Background: a battery hatch on the outside of a robot's connector box is opened every couple of years, and dust and splashing water must stay out. This part seals it.

Requirements, from the centre of the hatch:

- Lies between two flat painted steel plates, each 5 thick.
- The hatch is 104 × 60 with 6 mm corners.
- The window behind it is 78 × 50 with 3 mm corners and must stay free for the battery pack.
- Four M4 screws at (±45, ±21) draw the plates together; no spacer limits them. Their threads go right through the inner plate, the box's lid, and open into the box.
- The closed gap may be 1 to 2 mm.
- It should stay in place while the hatch is handled, and survive several openings.
- Yearly need: 300.

Between two flat plates a flat gasket is enough; a cord would need a groove in one of them. I cut it in one piece from 2 mm EPDM, which stands weather and water and recovers after being squeezed. Laser cutting needs no die.

The outline follows the hatch and the opening follows the window, so all the overlap seals: 5 mm along the long sides and 13 at the ends. The screws pass through four 4.5 mm holes in the wide ends. An M4 is loose in them, so once the screws are out they can't hold the gasket, and it would drop off while the hatch is handled. So I cut it from sheet with a self-adhesive back, and it is stuck to the hatch. Nor can it stop water that creeps under a screw's head and along the thread into the box: each screw needs a sealing washer under its head. I have asked the hatch's designer for four, of steel with a bonded rubber lip, for M4 and 1 mm thick. Through washer, hatch and a gap of 1.6 mm, a screw 12 mm long still reaches 4.4 mm into the lid's thread. Between each hole and the window 3.75 mm of rubber remains.

It is meant to close to 1.6 mm, a squeeze of 20%. The rubber covers about 2,250 mm². If it could spread freely, it would take roughly 1 MPa, or 560 N a screw. But the plates grip it, and the wide ends can hardly bulge, so it may take up to five times that: 2.8 kN a screw. An M4 of class 8.8 can be tightened to about 4 kN, so it still copes. With no spacer, the fitter has to judge the squeeze.

The model, in build123d:

```python
"""Hatch gasket."""

from build123d import *

CLEAR = {3: 3.4, 4: 4.5, 5: 5.5, 6: 6.6, 8: 9, 10: 11, 16: 18}


def corners(u, v, centre=(0, 0)):
    return [(centre[0] + a * u, centre[1] + b * v) for a, b in ((1, 1), (-1, 1), (-1, -1), (1, -1))]


BATTERY_HATCH, BATTERY_WINDOW, HATCH_HOLES = (104, 60), (78, 50), corners(45, 21)  # the pack comes out with its hatch, and the lid stays on
GASKET_T = 2  # EPDM sheet with a self-adhesive back, which sticks to the hatch
CUT = Mode.SUBTRACT


def pierce(points, diameter):
    with Locations(*points):
        Circle(diameter / 2, mode=CUT)


def battery_hatch_blank():
    with BuildSketch() as blank:
        RectangleRounded(*BATTERY_HATCH, 6)
        pierce(HATCH_HOLES, CLEAR[4])
    return blank.face()


with BuildPart() as gasket:
    with BuildSketch():
        add(battery_hatch_blank())
        RectangleRounded(*BATTERY_WINDOW, 3, mode=CUT)
    extrude(amount=GASKET_T)

result = gasket.part
```
